The lower body of a centrifuge separates a wet rotor chamber from mains parts. Heights are from the bench, radii from the rotor axis.
- Base disc below: radius 114.3, top at 41.5, M3 threads right, rear and left at 53, a 14 mm hole for a drain pipe at radius 99, 30 degrees left of the rear.
- Motor: 70 across, top at 138.5, with a 24 mm boss up to 141.5. Limit its sway to 2 mm. A 20 mm hub passes upward, and so does its 27 mm seat when the motor is put in from below.
- Rotor: radius 105.2, lowest at 119.7, hollow up to 150 inside radius 50 and to 162 inside radius 20. Keep 5 mm clear.
- Cover above: spigot radius 113.4, from 147 down to 137.2, M3 screws at 142.
- Front, height 91: a timer 40 across and potentiometer (M7 bush), 12.5 degrees left and right. A panel 1 mm thick is glued on the wall there.
- Speed board, soldered to the potentiometer, trimmers down: top at 104, hung on two 2.2 mm tapping screws, at radius 61.6, 1 degree right of the front, and at radius 71.6, 45 degrees right.
- Rear: cord grip at 69, fuse holder at 89, in 12 mm holes with 10.8 flats.
- Sealed 12 mm switch at 106, radius 104.3, front left.
- 120 mL may spill; mains parts stay dry. 20,000 a year.

The spill decides the layout: chamber floor and outer wall are one piece, with no joint to leak. At 20,000 a year that means injection moulding, in flame-retardant ABS because mains parts lie inside. The core forms the dry room below, the cavity the chamber above, and side cores the holes.

Most of the 2 mm floor falls 1.5 degrees to a drain pipe with a 9 mm bore. In the middle it rises to a tower at height 143, because the motor stands higher than the rotor's lower edge. The hub's opening has a radius of 17 mm, 7 mm clear of the hub, and a rim 7 mm high keeps water out. Six ribs inside the tower catch the motor after about 2 mm.

A raised step at 113.5 makes room for the timer and still leaves 6 mm under the rotor. Flat strips inside the curved wall seat the controls and screws.

Two posts under the step hold the speed board. Their pilot holes narrow upward, from 1.8 mm at the mouth to 1.7 mm, so that the core's pins draw out freely. Holes that widen upward as the posts do, from 1.7 to 1.83 mm, would be undercut by 0.13 mm and hold the pins.

CAD program (FreeCAD, mm):

```python
"""Housing."""

import math

import FreeCAD as App
import Part
from FreeCAD import Vector

BODY_R, RIM_Z = 117, 36  # lower rim
TOP_Z = 217
WALL, DRAFT, EDGE_R = 3, 1, 4
SEAM_Z = 147  # the cover begins here, as deck and cover can't leave one mould
LAP = 10
LAP_R = 113.6
LAP_LEAD = 0.4
CHAMBER_R = 112.6
SCREW_ANGLES, SCREW_D, SCREW_Z = (90, 180, 270), 3, 53  # base and cover are screwed at the sides and rear
FLAT_W, FLAT_T = 20, 0.5  # flat strips inside the wall, behind controls, inlet and screws
RIB_R, RIB_ANGLES, REBATE_PLAY = 111, (150, 210, 270, 330, 30), 0.6  # ribs that stand on the base
CORD_Z, FUSE_Z, INLET_D, INLET_FLATS, INLET_WALL = 69, 89, 12, 10.8, 2.2
DECK_Z, DECK_T, DECK_FALL = 105, 2, 1.5  # it falls so many degrees toward the drain
STEP_W, STEP_Z = 128, 113.5  # raised over timer and board
TOWER_R, TOWER_Z, THROAT_R, THROAT_H = 43, 143, 17, 7  # raised over the motor, with a rim round the hub
SWAY, SNUBBERS, SNUBBER_Z = 2, 6, 122  # ribs in the tower stop the motor's sway long before the rotor meets anything
DRAIN_AT, DRAIN_ANGLE, DRAIN_D, DRAIN_WALL = 99, 120, 12, 1.5  # a pipe down through the base
POST_D, PILOT_D, PILOT_MOUTH_D = 4.5, 1.7, 1.8  # for tapping screws of 2.2
LINK_ANGLE = 220
SWITCH_R = 104.3
SWITCH_Z = 106
SWITCH_D = 12
SWITCH_SEAT = 3
PANEL_T = 1
PANEL_Z = 91
ADHESIVE = 0.05
DIAL_X = 25.5
SPINDLE_D = 6
FOOT_H = 39.5
BASE_R = 114.3
BASE_T = 2
MOTOR_D = 70
TIMER_SCREWS = 28
POT_BUSH = 7
POT_TAB_X = 7.8
BOARD_T = 1.6
BOARD_DROP = 12.5
BOARD_HOLES = [(12.5, 52), (-38.5, 52)]
LEAN = math.tan(math.radians(DRAFT))
BASE_TOP = FOOT_H + BASE_T
PANEL_R = BODY_R - (PANEL_Z - RIM_Z) * LEAN + ADHESIVE
SEATING = ADHESIVE + WALL + FLAT_T  # from the panel's back to the controls' seats


def pos(x=0, y=0, z=0):
    return App.Placement(Vector(x, y, z), App.Rotation())


def rot(x=0, y=0, z=0):
    turn = App.Rotation(Vector(1, 0, 0), x) * App.Rotation(Vector(0, 1, 0), y) * App.Rotation(Vector(0, 0, 1), z)
    return App.Placement(Vector(0, 0, 0), turn)


def placed(shape, *frames):
    """A list with a copy of the shape in each frame."""
    return [shape.transformed(frame.toMatrix()) for frame in frames]


def around(radius, angles, z=0):
    return [rot(0, 0, angle) * pos(radius, 0, z) for angle in angles]


def on_wall(angle, z):
    """A frame on the housing's wall, so many degrees right of the front: z points out, y up."""
    return rot(0, 0, angle) * pos(0, (z - RIM_Z) * LEAN - BODY_R, z) * rot(90 - DRAFT, 0, 0)


def on_panel(x, y=0):
    """A frame on the panel's back, at the point x, y of its flat."""
    return pos(0, 0, -PANEL_R) * rot(0, math.degrees(x / (PANEL_R + PANEL_T / 2)), 0) * pos(0, y, PANEL_R)


PANEL_AT = on_wall(0, PANEL_Z) * pos(0, 0, ADHESIVE)
TIMER_AT, POT_AT = [PANEL_AT * on_panel(x) * pos(0, 0, -SEATING) for x in (-DIAL_X, DIAL_X)]
CORD_AT, FUSE_AT = [on_wall(180, z) * pos(0, 0, INLET_WALL - WALL - FLAT_T) for z in (CORD_Z, FUSE_Z)]
BASE_SCREWS = [on_wall(angle, SCREW_Z) for angle in SCREW_ANGLES]
COVER_SCREWS = [on_wall(angle, SEAM_Z - LAP / 2) * rot(DRAFT, 0, 0) for angle in SCREW_ANGLES]
POT_CASE_AT = POT_AT * rot(0, 0, 180)  # pins up: the board hangs under the deck, and its trimmers face a vent in the base
BOARD_AT = POT_CASE_AT * pos(0, -BOARD_DROP - BOARD_T, 0) * rot(-90, 0, 0)
BOARD_SCREWS = [App.Placement(BOARD_AT.multVec(Vector(x, y, BOARD_T + 0.03)), App.Rotation()) for x, y in BOARD_HOLES]
SWITCH_AT = rot(0, 0, LINK_ANGLE) * pos(SWITCH_R, 0, SWITCH_Z)
DRAIN_END = rot(0, 0, DRAIN_ANGLE) * pos(DRAIN_AT, 0, RIM_Z + 1)


def revolved(*points):
    """A solid of revolution about z, from the points (radius, z) of its section."""
    corners = [Vector(r, 0, z) for r, z in points]
    section = Part.Face(Part.makePolygon(corners + corners[:1]))
    return section.revolve(Vector(0, 0, 0), Vector(0, 0, 1), 360)


def drafted(x0, x1, y0, y1, z0, z1, spread):
    """A block from z0 to z1, where each side lies further out by spread."""
    outlines = []
    for z, out in ((z0, 0), (z1, spread)):
        corners = [Vector(x0 - out, y0 - out, z), Vector(x1 + out, y0 - out, z),
                   Vector(x1 + out, y1 + out, z), Vector(x0 - out, y1 + out, z)]
        outlines.append(Part.makePolygon(corners + corners[:1]))
    return Part.makeLoft(outlines, True, True)


def hole(radius, depth):
    """A cylinder that reaches so deep to both sides of its origin."""
    return Part.makeCylinder(radius, 2 * depth, Vector(0, 0, -depth))


def flatted(diameter, flats):
    bar = Part.makeBox(2 * diameter, flats, 4 * WALL, Vector(-diameter, -flats / 2, -2 * WALL))
    return hole(diameter / 2, WALL).common(bar)


def drum(inset):
    """The housing's outer shape, or the shape that lies inset inside it."""
    foot, height = BODY_R - inset, TOP_Z - RIM_Z
    return Part.makeCone(foot, foot - height * LEAN, height, Vector(0, 0, RIM_Z))


def block(width, y0, y1, top, height=20):
    """A drafted block that hangs from the height top."""
    return drafted(-width / 2, width / 2, min(y0, y1), max(y0, y1), top, top - height, height * LEAN)


def rib(width, depth, height):
    """It reaches from its origin toward +x, and thickens upward."""
    return drafted(0, depth, -width / 2, width / 2, 0, height, height * math.tan(math.radians(DRAFT / 2)))


def post(diameter, height):
    """It thickens upward."""
    return Part.makeCone(diameter / 2, (diameter + height * LEAN) / 2, height)


def switch_seat():
    seat = Part.makeCylinder(SWITCH_D / 2 + WALL + 1, SWITCH_SEAT, Vector(0, 0, -SWITCH_SEAT))
    return placed(seat, SWITCH_AT)


def under_deck(inset):
    """All that lies under the deck's top, or so far inside it."""
    top = TOWER_Z - inset
    tower = Part.makeCone(TOWER_R - inset + 3, TOWER_R - inset, 60, Vector(0, 0, top - 60))
    tower = tower.makeFillet(EDGE_R - inset, [e for e in tower.Edges if e.CenterOfMass.z > top - 1])
    deck = Part.makeCylinder(2 * BODY_R, 2 * DECK_Z, Vector(0, 0, -2 * DECK_Z))
    slope = pos(0, 0, DECK_Z - inset) * rot(0, 0, DRAIN_ANGLE) * rot(0, DECK_FALL, 0)
    step = block(STEP_W - 2 * inset, -inset, -BODY_R, STEP_Z - inset)
    return tower.fuse(placed(deck, slope)[0]).fuse(step).removeSplitter()


def dry_bay():
    """The room under the deck."""
    room = drum(WALL).common(under_deck(DECK_T))
    flat = Part.makeBox(FLAT_W, 2 * TOP_Z, WALL, Vector(-FLAT_W / 2, -TOP_Z, 0))
    room = room.cut(placed(flat, TIMER_AT, POT_AT, *[place * pos(0, 0, -WALL - FLAT_T) for place in BASE_SCREWS]))
    room = room.cut(placed(rib(1.2, 2 * WALL, STEP_Z - BASE_TOP), *around(RIB_R, RIB_ANGLES, BASE_TOP)))
    snubber_angles = [(i + 0.5) * 360 / SNUBBERS for i in range(SNUBBERS)]
    room = room.cut(placed(rib(1.5, 2 * WALL, TOWER_Z - SNUBBER_Z),
                           *around(MOTOR_D / 2 + SWAY, snubber_angles, SNUBBER_Z)))
    pilot = Part.makeCone(PILOT_MOUTH_D / 2, PILOT_D / 2, 7.6)  # narrows up to the step's underside, as the core's pin draws downward
    board_post = post(POST_D + 0.5, 10).cut(pilot)
    room = room.cut(placed(board_post, *[place * pos(0, 0, BOARD_T + 0.06) for place in BOARD_SCREWS]))
    room = room.cut(switch_seat())
    return room.cut(placed(post(DRAIN_D, DECK_Z - RIM_Z), DRAIN_END))


ledge, mouth = SEAM_Z - LAP, LAP_R + LAP * LEAN / 2
chamber = revolved((0, 0), (CHAMBER_R - 0.6 * ledge * LEAN, 0), (CHAMBER_R, ledge), (LAP_R, ledge),
                   (mouth, SEAM_Z - 3 * LAP_LEAD), (mouth + LAP_LEAD, SEAM_Z), (BODY_R, SEAM_Z),
                   (BODY_R, TOP_Z + 1), (0, TOP_Z + 1))
chamber = chamber.cut(under_deck(0))
chamber = chamber.cut(Part.makeCone(THROAT_R + DECK_T, THROAT_R + DECK_T - 0.2, THROAT_H, Vector(0, 0, TOWER_Z)))
chamber = chamber.cut(switch_seat())

housing = drum(0).cut(chamber).cut(dry_bay())
# hub, drain and lid switch pass the deck
housing = housing.cut(placed(post(2 * THROAT_R, DECK_T + THROAT_H), pos(0, 0, TOWER_Z - DECK_T)))
housing = housing.cut(placed(post(DRAIN_D - 2 * DRAIN_WALL, DECK_Z - RIM_Z), DRAIN_END))
housing = housing.cut(placed(hole(SWITCH_D / 2 + 0.15, SWITCH_SEAT), SWITCH_AT))
# rebate for the base; screws of base and cover
rebate = BASE_R + REBATE_PLAY
housing = housing.cut(revolved((RIB_R - 1, RIM_Z), (rebate + 0.1, RIM_Z), (rebate, BASE_TOP), (RIB_R - 1, BASE_TOP)))
sink = SCREW_D / 2 + 2
countersink = Part.makeCone(0, sink + 1, sink + 1, Vector(0, 0, -sink))
housing = housing.cut(placed(hole(SCREW_D / 2 + 0.2, 2 * WALL).fuse(countersink), *BASE_SCREWS))
housing = housing.cut(placed(hole(SCREW_D / 2 + 0.2, WALL), *COVER_SCREWS))
# holes for the timer and the potentiometer run straight to the front, as one side core draws
screws = [TIMER_AT * pos(0, side * TIMER_SCREWS / 2) for side in (-1, 1)]
housing = housing.cut(placed(Part.makeCone(1.5, 3.55, 2.05, Vector(0, 0, SEATING - 2.05)), *screws))
for frames, diameter in (([TIMER_AT], SPINDLE_D + 3), ([POT_AT], POT_BUSH + 1.2),
                         ([POT_CASE_AT * pos(POT_TAB_X, 0)], 3), (screws, 3.8)):
    straight = [App.Placement(frame.multVec(Vector(0, 0, 1.2)), App.Rotation(Vector(1, 0, 0), 90)) for frame in frames]
    housing = housing.cut(placed(hole(diameter / 2, 2 * WALL), *straight))
# cord grip and fuse holder, on flat seats
for frame, diameter in ((CORD_AT, INLET_D), (FUSE_AT, INLET_D + 0.3)):
    housing = housing.cut(placed(Part.makeCone(8, 8.2, WALL), frame))
    housing = housing.cut(placed(flatted(diameter, INLET_FLATS), frame))

result = housing.removeSplitter()
Part.show(result)
```
